The driven end of an auger, 60 a year. Its tube is 76.1 mm outside with a 3 mm wall, and the tube's end face is the datum. Going outward, the shaft carries a pressed seal sleeve of 36 mm bore from 11 to 37 mm, a 35 mm bore bearing from 37 to 54, a spacer to 72.5 and a chain sprocket to 122.6, of 35 mm bore with two opposite 10 mm keyways. The chain pulls at 107.5 mm, with 5.5 kN at the jam torque of 320 N m. Rated torque is 240 N m, reversible, at 200 rpm. Sludge surrounds the inner end, and oil the sprocket.

The chain bends the shaft most at the bearing: 5.5 kN x 62 mm is 340 N m, or 81 MPa on 35 mm, reversing every turn. So I keep grooves away from there. Sleeve, bearing, spacer and sprocket stack up against a shoulder, and one circlip at the free end, at 122.7 mm, holds them all.

S355 welds to the tube without preheating trouble. A 69.8 mm plug goes 40 mm into the tube to centre it, and a 76 mm collar closes the end. I bore the plug out to 56 mm, 32 deep, to save weight. Two small steps ease the notch at the shoulder.

Two keys of 10 x 8 x 45 share the torque: 9.1 kN each on 3 x 35 mm is 87 MPa if they share evenly. The stub is turned, its keyways milled and its bearing seat ground.

CAD program (build123d, mm):

```python
"""Drive stub."""

from build123d import *

LOW = (Align.CENTER, Align.CENTER, Align.MIN)
JOURNAL = 35.01 / 2
STUB_START = [(33.9, -40), (34.9, -39), (34.9, 0), (38, 0), (38, 7), (37, 8), (21.5, 8), (20, 9.5), (20, 11), (18.8, 11), (18, 11.8), (18, 35.5), (JOURNAL, 36.5)]  # two small steps ease the shoulder's notch
STUB_HOLLOW = (56, 32)
STUB_SEAT, STUB_KEY_Z, STUB_KEY, STUB_KEY_DEPTH = 17.48, 97, (45, 8, 10), 5  # two keys DIN 6885 A: length, height, width
STUB_CLIP_Z, SPROCKET_CLIP_Z = 54, 122.7  # a circlip holds the idle bearing. The drive stub has no groove where the chain bends it: spacer, sprocket and circlip hold its bearing
IDLE_GROOVE, DRIVE_GROOVE = [[(r, z), (16.5, z), (16.5, z + 1.6), (r, z + 1.6)] for r, z in ((JOURNAL, STUB_CLIP_Z), (STUB_SEAT, SPROCKET_CLIP_Z))]
DRIVE_STUB = [*STUB_START, (JOURNAL, 56), (STUB_SEAT, 57), *DRIVE_GROOVE, (STUB_SEAT, 127), (16.7, 128)]
KEY_W = 8


def turned(outside, inside=None):
    with BuildPart() as part:
        with BuildSketch(Plane.XZ):
            with BuildLine():
                Polyline(*outside, *(inside or [(0, z) for r, z in (outside[0], outside[-1]) if r])[::-1], close=True)
            make_face()
        revolve(axis=Axis.Z)
    return part.part


def key_shape(z, r, length, height, width=KEY_W):
    """A round-ended key, or its way, that stands on radius r toward +x."""
    with BuildPart() as part:
        with BuildSketch(Plane.YZ.offset(r)):
            with Locations((0, z)):
                SlotOverall(length, width, rotation=90)
        extrude(amount=height)
    return part.part


def hollow_stub(profile):
    with BuildPart() as stub:
        add(turned(profile))
        with Locations((0, 0, profile[0][1])):
            Cylinder(STUB_HOLLOW[0] / 2, STUB_HOLLOW[1], align=LOW, mode=Mode.SUBTRACT)
    return stub.part


with BuildPart() as stub:
    add(hollow_stub(DRIVE_STUB))
    with PolarLocations(0, 2):
        add(key_shape(STUB_KEY_Z, STUB_SEAT - STUB_KEY_DEPTH, *STUB_KEY), mode=Mode.SUBTRACT)

result = stub.part
```
